- Overflow of a small basin of disinfectant on a mobile robot. Pulled out by hand, it empties the basin.
- It plugs into a moulded socket in the floor, 19 mm deep, and must seal there with a 15 × 2 mm O-ring. The socket narrows evenly from 18.2 mm across at the top to 17.8 mm at the bottom, and its edge is opened to 19.6 mm as a lead-in.
- Heights from the basin's floor: working level 36 mm; mouth of a fan duct, which must never take in liquid, 73 mm.
- On the steepest slope, taken as 8°, the liquid at the duct stands up to 17 mm higher than at the overflow. The float that sets the level may read 7 mm low.
- A float, 60 mm across, moves beside it, 46.5 mm from centre to centre; its tilt brings it up to 3 mm nearer.
- No load but the hand's pull. 1,000 a year.

The slope fixes the height. The mouth must lie below 73 - 17 = 56 mm to keep the duct dry, and above 36 + 7 = 43 mm so that a tilted basin doesn't run to waste. It is set at 55 mm, near the top, which leaves most room for sloshing when the robot brakes.

A short round part with a groove is quickly turned from PVC bar, which the disinfectant doesn't attack. A mould would save little at this number.

The tube is 22 mm across, so its shoulder rests on the floor and sets the height, and 5.5 mm remain to the float, or 2.5 mm when it tilts. The bore is 11 mm. The plug below is 17.7 mm across and 14 mm long, with a chamfered end. Its groove has a 15 mm root and is 2.7 mm wide. At the ring, 6 mm down, the socket is 18.07 mm across. This leaves 1.54 mm for the 2 mm ring, a squeeze of 23%: tight, yet easy to pull.

The part in build123d (millimetres):

```python
"""Standpipe. The basin's overflow; pulled out, it drains the basin. Origin on its shoulder"""

import math
from build123d import *

STANDPIPE_D, STANDPIPE_BORE, STANDPIPE_H = 22, 11, 55
STANDPIPE_PLUG, STANDPIPE_GROOVE = (17.7, 14), (15, 2.7, 6)  # across and long; root, width and depth of its middle under the shoulder


def tan(degrees):
    return math.tan(math.radians(degrees))


def outline(points, plane=Plane.XY):
    """A sketch through the corners (u, v); a third number rounds that corner."""
    with BuildSketch(plane) as sketch:
        Polygon(*[p[:2] for p in points], align=None)
        for u, v, *radius in points:
            if radius:
                fillet(sketch.vertices().sort_by_distance((u, v, 0))[0], radius[0])
    return sketch.sketch


def spun(*points):
    """A solid of revolution about z through the corners (r, z)."""
    with BuildPart() as solid:
        revolve(outline(points, Plane.XZ), Axis.Z)
    return solid.part


def collet(r0, r1, z0, z1, draft=0):
    """A ring wall from r0 to r1 at z0, that thins toward z1 by its draft."""
    step = abs(z1 - z0) * tan(draft)
    return spun((r0, z0), (r1, z0), (r1 - step, z1), (r0 + step, z1))


r, bore, plug, long = STANDPIPE_D / 2, STANDPIPE_BORE / 2, STANDPIPE_PLUG[0] / 2, STANDPIPE_PLUG[1]
root, width, middle = STANDPIPE_GROOVE
with BuildPart() as standpipe:
    add(spun((bore, -long), (plug - 1, -long), (plug, 1 - long), (plug, 0), (r, 0), (r, STANDPIPE_H), (bore, STANDPIPE_H)))
    add(collet(root / 2, r, -middle - width / 2, -middle + width / 2), mode=Mode.SUBTRACT)

result = standpipe.part
```
